A robot's levelling linkage needs one fixed point on its turret, and this piece provides it. It holds a 30 mm pin, secured by an M10 screw through its middle, whose axis lies 229 mm above a flat turret top. Measure rearward from the pin's axis, and inward from the face that the pin stands out of. The turret top runs from −3 to 149 mm rearward and from 91 mm inward to 12 mm outward. It has four M10 threads at 59 and 133 mm rearward, each at 79 and 1 mm inward, and two 8 mm locating pins, standing 12 mm out, at 15 mm rearward, at the same two depths; the outer one is a diamond pin, free toward the other. The link turns on the pin, 2 mm clear of the face. With shocks, and 33 mm outward of the face, it pulls 5.2 kN rearward and upward at 50° to the level, or 3.3 kN level and forward. The yearly need is 400.

The pin sits almost over the front edge of its footing, so the upward pull tries to peel the front of the foot off. About the rear edge that is 1.36 kN·m, or 7.3 kN in each front screw. The pull also lies outside the foot, which adds about 3 kN to the outer one; an M10 holds both easily.

I cast the post in ductile iron, in sand. Its outline is a triangle that widens from the pin's boss to the foot, 46 mm deep, with pockets in both faces and a triangular window through the middle. The metal then follows the lines from pin to foot. The outside drafts 1.5° from one parting plane except the sole, which is milled.

The sole is machined and reamed for the locating pins first, and the pin's seat, 26 mm deep, is bored from it, so the pivot's place does not depend on the raw casting. The foot is about 27 mm high. Counterbores leave 15 mm under the screw heads.

The model, in FreeCAD:

```python
"""Link post.

X runs rearward and Y up from the pin's axis. Z runs outward, and the face that the pin stands out of lies at Z = 137.
J2_AT, TOWER_TOP and the outlines of the post are given in the turret's own x and z, where the pin's axis is POST_AT.
The screws and dowels of the foot are given as (x, s): the turret's x, and Z.
"""

import math
import FreeCAD as App
import Part
from FreeCAD import Vector

J2_AT = (-255, 647)  # x, z
CRANK_ARM = 400
CRANK_REAR_ANGLE = 29
LEAD_IN = 0.8
PITCH = {3: 0.5, 4: 0.7, 5: 0.8, 6: 1, 8: 1.25, 10: 1.5, 12: 1.75, 14: 1.5, 16: 2}  # M14 is a fine thread
CLEAR = {3: 3.4, 4: 4.5, 5: 5.5, 6: 6.6, 8: 9, 10: 11, 12: 13.5, 16: 17.5}
HEAD = {3: 5.5, 4: 7, 5: 8.5, 6: 10, 8: 13, 10: 16, 12: 18, 16: 24}  # ISO 4762
DRAFT = 1.5
POCKET_DRAFT = 5
POST_DOWEL = (8, 24)
TOWER_TOP = 612
BOSS_R = 46
POST_S, POST_BODY_S, POST_FOOT, POST_FOOT_S = (68, 137), (70, 116), (90, 244, 26), (46, 153)
POST_OUTLINE, POST_BACK = [(52, 830), (94, 634), (244, 634)], [(212, 740), (130, 846)]
POST_WINDOW, POST_POCKET = [(138, 758), (147, 644), (186, 644)], 12
POST_SCREWS, POST_DOWELS = [(x, s) for x in (154, 228) for s in (58, 136)], [(110, 58), (110, 136)]
SMALL_BEARING = (30, 55, 17)
PIN_SCREW = 10
PIN_SEAT = 26


def polar(r, angle, at=(0, 0)):
    return (at[0] + r * math.cos(math.radians(angle)), at[1] + r * math.sin(math.radians(angle)))


def up(z):
    return App.Placement(Vector(0, 0, z), App.Rotation())


POST_AT = polar(CRANK_ARM, CRANK_REAR_ANGLE, J2_AT)
CENTRE = [(0, 0)]


def pilot_hole(kind, d, depth):
    """Diameter and full depth of the drill that goes before a tap or a reamer."""
    if kind == "tapped":
        return round(d - PITCH[d] + 0.01, 1), depth + 3 * PITCH[d]
    return d - 0.2, depth + 2


def hole_form(kind, d, depth):
    r = d / 2
    outline = [(0, 0), (r + LEAD_IN, 0), (r, -LEAD_IN)] if kind == "seat" else [(0, 0), (r, 0)]
    outline.append((r, -depth))
    if kind in ("tapped", "reamed"):
        core, deep = pilot_hole(kind, d, depth)
        outline += [(core / 2, -depth), (core / 2, -deep), (0, -deep - 0.3 * core)]
    else:
        outline.append((0, -depth))
    outline.append(outline[0])
    face = Part.Face(Part.makePolygon([Vector(x, 0, z) for x, z in outline]))
    return face.revolve(Vector(0, 0, 0), Vector(0, 0, 1), 360)


def machine(part, cuts):
    """Takes the holes of a table out of the part."""
    forms = []
    for kind, plane, points, d, depth in cuts:
        for x, y in points:
            place = plane * App.Placement(Vector(x, y, 0), App.Rotation())
            forms.append(hole_form(kind, d, depth).transformed(place.toMatrix()))
    return part.cut(forms).removeSplitter()


def from_post(points):
    return [Vector(x - POST_AT[0], z - POST_AT[1], 0) for x, z in points]


POST_SOLE = App.Placement(Vector(-POST_AT[0], TOWER_TOP - POST_AT[1], 0), App.Rotation(Vector(1, 0, 0), 90))
POST_INSTEP = App.Placement(Vector(-POST_AT[0], TOWER_TOP + POST_FOOT[2] - POST_AT[1], 0), App.Rotation(Vector(1, 0, 0), -90))
POST_CUTS = [
    # pin seat and pin screw
    ("seat", up(POST_S[1]), CENTRE, SMALL_BEARING[0], PIN_SEAT),
    ("tapped", up(POST_S[1] - PIN_SEAT), CENTRE, PIN_SCREW, 20),
    # foot screws
    ("drilled", POST_SOLE, POST_SCREWS, CLEAR[10], POST_FOOT[2]),
    # dowels
    ("reamed", POST_SOLE, POST_DOWELS, POST_DOWEL[0], POST_DOWEL[1] / 2 + 1),
    # foot screws, counterbores
    ("recess", POST_INSTEP * up(2), [(x, -s) for x, s in POST_SCREWS], HEAD[10] + 2, 13),
]


def unit(v):
    return v * (1 / v.Length)


def inward(a, b):
    """Normal of the side from a to b of an anticlockwise outline."""
    along = unit(b - a)
    return Vector(-along.y, along.x, 0)


def inner(points, inset):
    """The corners of a polygon whose sides are moved inward."""
    corners = []
    for i, p in enumerate(points):
        n1, n2 = inward(points[i - 1], p), inward(p, points[(i + 1) % len(points)])
        corners.append(p + (n1 + n2) * (inset / (1 + n1.dot(n2))))
    return corners


def rounded(points, radius):
    """The round corners of a polygon: centre, directions to both ends, and the centre of the next side if it is an arc."""
    corners = []
    for i, centre in enumerate(inner(points, radius)):
        n1 = inward(points[i - 1], points[i])
        n2 = inward(points[i], points[(i + 1) % len(points)])
        corners.append((centre, n1 * -1, n2 * -1, None))
    return corners


def arc(centre, start, end):
    middle = centre + unit(start + end - centre * 2) * (start - centre).Length
    return Part.Arc(start, middle, end).toShape()


def ring(corners, radius, z):
    """The closed outline with these round corners, at z."""
    edges = []
    for i, (centre, u, v, hub) in enumerate(corners):
        following = corners[(i + 1) % len(corners)]
        start, end = centre + u * radius, centre + v * radius
        onward = following[0] + following[1] * radius
        edges.append(arc(centre, start, end))
        if hub is None:
            edges.append(Part.LineSegment(end, onward).toShape())
        else:
            edges.append(arc(hub, end, onward))
    return Part.Wire(edges).translated(Vector(0, 0, z))


def tapered(corners, radius, z, height, angle):
    """An outline at z, extruded up or down, narrowing by the angle."""
    inset = abs(height) * math.tan(math.radians(angle))
    return Part.makeLoft([ring(corners, radius, z), ring(corners, radius - inset, z + height)], True, True)


def drafted(halves, z, edge):
    """Joins the two halves of a drafted body from z[0] to z[1] and rounds its rims."""
    part = halves[0].fuse(halves[1]).removeSplitter()
    rims = [e for e in part.Edges if min(abs(e.CenterOfMass.z - end) for end in z) < 0.01]
    return part.makeFillet(edge, rims)


POST_PARTING = sum(POST_BODY_S) / 2


def plate(points, radius, z, edge):
    """A plate with round corners from z[0] to z[1], drafted both ways from the parting."""
    corners = rounded(points, radius)
    return drafted([tapered(corners, radius, POST_PARTING, end - POST_PARTING, DRAFT) for end in z], z, edge)


def barrel(r, z, edge):
    """A round boss from z[0] to z[1], drafted both ways from the parting."""
    lean = math.tan(math.radians(DRAFT))
    halves = []
    for end in z:
        height = end - POST_PARTING
        halves.append(Part.makeCone(r, r - lean * abs(height), abs(height), Vector(0, 0, POST_PARTING), Vector(0, 0, math.copysign(1, height))))
    return drafted(halves, z, edge)


def dent(corners, radius, z, depth, edge=4):
    """The tool for a cast pocket that opens at z; a negative depth for one that opens downward."""
    part = tapered(corners, radius, z, -depth, POCKET_DRAFT)
    return part.makeFillet(edge, [e for e in part.Edges if abs(e.CenterOfMass.z - (z - depth)) < 0.01])


def frame_half(outline, back, height):
    """The frame from the parting up or down: three straight sides and the round back."""
    inset = abs(height) * math.tan(math.radians(DRAFT))
    # the straight sides run on past the back, which trims them
    sides = [outline[0], outline[1], outline[1] + (outline[2] - outline[1]) * 4, outline[0] + (back[1] - outline[0]) * 4]
    wires = []
    for points, z in ((sides, POST_PARTING), (inner(sides, inset), POST_PARTING + height)):
        points = [p + Vector(0, 0, z) for p in points]
        wires.append(Part.makePolygon(points + points[:1]))
    round_back = Part.Arc(outline[2], back[0], back[1]).toShape().Curve
    cone = Part.makeCone(
        round_back.Radius,
        round_back.Radius - inset,
        abs(height),
        round_back.Center + Vector(0, 0, POST_PARTING),
        Vector(0, 0, math.copysign(1, height)),
    )
    return Part.makeLoft(wires, True, True).common(cone)


def meet(start, along, centre, radius):
    """Where a line leaves a circle."""
    foot = start + along * (centre - start).dot(along)
    return foot + along * math.sqrt(radius**2 - (centre - foot).Length ** 2)


def pocket_corners(outline, back, radius):
    """The round corners of the pocket between the frame's rim and the boss."""
    pin = Vector(0, 0, 0)
    round_back = Part.Arc(outline[2], back[0], back[1]).toShape().Curve
    hub = round_back.Center
    from_hub = round_back.Radius - POST_POCKET - radius
    from_pin = BOSS_R + 8 + radius
    inset = POST_POCKET + radius
    n1, n2 = inward(outline[0], outline[1]), inward(outline[1], outline[2])

    front_top = meet(outline[0] + n1 * inset, unit(outline[1] - outline[0]), pin, from_pin)
    front_low = inner(outline, inset)[1]
    back_low = meet(outline[1] + n2 * inset, unit(outline[2] - outline[1]), hub, from_hub)
    to_hub = unit(hub)
    foot = to_hub * ((from_pin**2 - from_hub**2 + hub.Length**2) / (2 * hub.Length))
    back_top = meet(foot, Vector(-to_hub.y, to_hub.x, 0), pin, from_pin)
    return [
        (front_top, unit(front_top) * -1, n1 * -1, None),
        (front_low, n1 * -1, n2 * -1, None),
        (back_low, n2 * -1, unit(back_low - hub), hub),
        (back_top, unit(back_top - hub), unit(back_top) * -1, pin),
    ]


def link_post_casting():
    outline, back = from_post(POST_OUTLINE), from_post(POST_BACK)
    pocket = pocket_corners(outline, back, 7)
    x0, x1, high = POST_FOOT
    post = drafted([frame_half(outline, back, end - POST_PARTING) for end in POST_BODY_S], POST_BODY_S, 3)
    post = post.cut(dent(pocket, 7, POST_BODY_S[1] + 1, 15))
    post = post.cut(dent(pocket, 7, POST_BODY_S[0] - 1, -15))
    rib = plate(from_post([(124, 800), (136, 636), (200, 636)]), 4, (POST_BODY_S[0] + 2, POST_BODY_S[1] - 2), 2)
    post = post.fuse(rib).removeSplitter()
    window = rounded(from_post(POST_WINDOW), 3)
    for way in (1, -1):
        post = post.cut(tapered(window, 3, POST_PARTING, way * 24, -2))
    post = post.fuse(barrel(BOSS_R + 1, POST_S, 1)).removeSplitter()
    # the foot is drafted but for its sole, which is milled
    foot = from_post([(x0, TOWER_TOP - 9), (x1 + 2, TOWER_TOP - 9), (x1 + 2, TOWER_TOP + high + 1), (x0, TOWER_TOP + high + 1)])
    post = post.fuse(plate(foot, 4, POST_FOOT_S, 2)).removeSplitter()
    below = Part.makeBox(400, 50, 200, Vector(-100, TOWER_TOP - POST_AT[1] - 50, 0))
    return post.cut(below)


result = machine(link_post_casting(), POST_CUTS)
Part.show(result)
```
